This stem joins the drive nut of a variable vacuum capacitor to its moving cups, pulling with up to 110 N over a 16.5 mm stroke, in the air inside a bellows of 24 mm bore. From its lower end, which stands on the copper carrier round a thimble 9.46 mm across and 18.5 mm high, the drive nut's shoulder is at 73.1 mm with an M10 x 1 shank 8 mm long below it, an M6 screw hangs through that nut, and an M14 x 1 stop nut 3 mm high has its lower face at 69.3 mm, adjustable by ±0.5 mm; that face lands, with 400 N at motor stall, on a bronze guide of 14 mm bore and 16 mm length. The carrier joint is made at 820 °C, the drive nut is tightened later without twisting the bellows, and 2,000 are needed a year.

The stem must slide accurately after a furnace run that would leave copper soft, so I turn it from 304 stainless and grind the outside to 13.97 mm, 0.03 mm under the guide's bore. The lower end is bored 9.5 mm to braze over the thimble and nickel plated so that the filler wets it. Above that, a 9 mm bore clears the M6 screw.

The top carries M10 x 1 inside for the drive nut and M14 x 1 outside for the stop nut. The outer thread is 5 mm long, which gives the 3 mm nut its adjustment. Its crests are cut to 13.9 mm, because they enter the guide at full mesh and must not scrape it.

The thinnest wall is 1.3 mm, at that thread's groove: even 400 N / 46 mm² is 9 MPa.

Of two 2.5 mm cross holes, the lower vents the bore into the bellows; a bar through the upper takes the torque when the drive nut is tightened.

CAD program (OpenSCAD, mm):

```openscad
// Sleeve.

$fn = 96;

EDGE = 0.3;  // broken edges and lead-ins
LEAD_IN = 0.6;  // at the start of a thread
RELIEF = 2;  // width of the groove behind a thread
BASE_H = 3.5;
PAD_H = 5.5;
LOWER_H = 16.2;
UPPER_H = 39.3;
CERAMIC_H = 32;
FOIL = 0.1;  // braze over the metallised ends
FLANGE_T = 1.5;
COLLAR_H = 2.6;
RIM_H = 5.5;
WELL_DEPTH = 0.5;
FINE = 1;  // pitch of the threads that fasten
CUPS = 15;
CUP_T = 0.15;
OVERLAP = 12.5;
TIP_ROOM = 1;
CARRIER_T = 1;
BOSS_H = 3;
THIMBLE_D = 9.5;
THIMBLE_H = 18.5;
PITCH = 0.75;
TURNS_OUT = 13;  // the setting, counted from full mesh
SLEEVE_D = 14;
SLEEVE_BORE = 9;
SLIDE_PLAY = 0.03;
SLEEVE_THREAD_L = 5;  // M14 x 1 outside
SLEEVE_TAPPED = 10;  // M10 x 1 inside
CREST_UNDER = 0.1;  // the outside thread passes the guide without touching
BREATHER_D = 2.5;
BREATHER_Z = 24;
TOMMY_DOWN = 12;  // a bar through this cross hole holds the sleeve while the drive nut is tightened
GUIDE_LIP = 1;
STOP_NUT_H = 3;
PRESET = 0.8;
NUT_THREAD = 10;
LIFT = PITCH * TURNS_OUT;
STACK = CUPS * CUP_T;
Z_CERAMIC = BASE_H + LOWER_H + FOIL;
Z_UPPER = Z_CERAMIC + CERAMIC_H + FOIL;
Z_FLANGE = Z_UPPER + UPPER_H;
Z_COLLAR = Z_FLANGE + FLANGE_T;
Z_HOOD = Z_COLLAR + COLLAR_H;
Z_FIXED = BASE_H + PAD_H;
Z_CARRIER = Z_FIXED + 2 * (STACK + TIP_ROOM) + OVERLAP + LIFT;
Z_BELLOWS = Z_CARRIER + CARRIER_T;
Z_SLEEVE = Z_BELLOWS + BOSS_H;
Z_GUIDE = Z_HOOD + RIM_H - WELL_DEPTH;
Z_STOP_NUT = Z_GUIDE + GUIDE_LIP + LIFT;
Z_NUT = Z_STOP_NUT + STOP_NUT_H + PRESET;
SLEEVE_L = Z_NUT - Z_SLEEVE;

// Diameter of the relief behind a male thread.
function root(d, pitch) = d - 1.4 * pitch;

runout = SLEEVE_L - SLEEVE_THREAD_L;
crest = SLEEVE_D - CREST_UNDER;
slide = SLEEVE_D - SLIDE_PLAY;

// Half section: radius, height.
module profile() {
    polygon([
        // outside, from the bottom up
        [slide / 2 - LEAD_IN, 0],
        [slide / 2, LEAD_IN],
        [slide / 2, runout - RELIEF - EDGE],
        [slide / 2 - EDGE, runout - RELIEF],
        [root(SLEEVE_D, FINE) / 2, runout - RELIEF],
        [root(SLEEVE_D, FINE) / 2, runout],
        [crest / 2, runout],
        [crest / 2, SLEEVE_L - LEAD_IN],
        [crest / 2 - LEAD_IN, SLEEVE_L],
        // bore, from the top down
        [NUT_THREAD / 2, SLEEVE_L],
        [NUT_THREAD / 2, SLEEVE_L - SLEEVE_TAPPED],
        [SLEEVE_BORE / 2, SLEEVE_L - SLEEVE_TAPPED],
        [SLEEVE_BORE / 2, THIMBLE_H + RELIEF],
        [THIMBLE_D / 2, THIMBLE_H + RELIEF],
        [THIMBLE_D / 2, EDGE],
        [THIMBLE_D / 2 + EDGE, 0]
    ]);
}

module sleeve() {
    difference() {
        rotate_extrude() profile();
        for (z = [BREATHER_Z, SLEEVE_L - TOMMY_DOWN])
            translate([0, 0, z])
                rotate([0, 90, 0])
                    cylinder(d = BREATHER_D, h = SLEEVE_D + 2, center = true);
    }
}

sleeve();
```
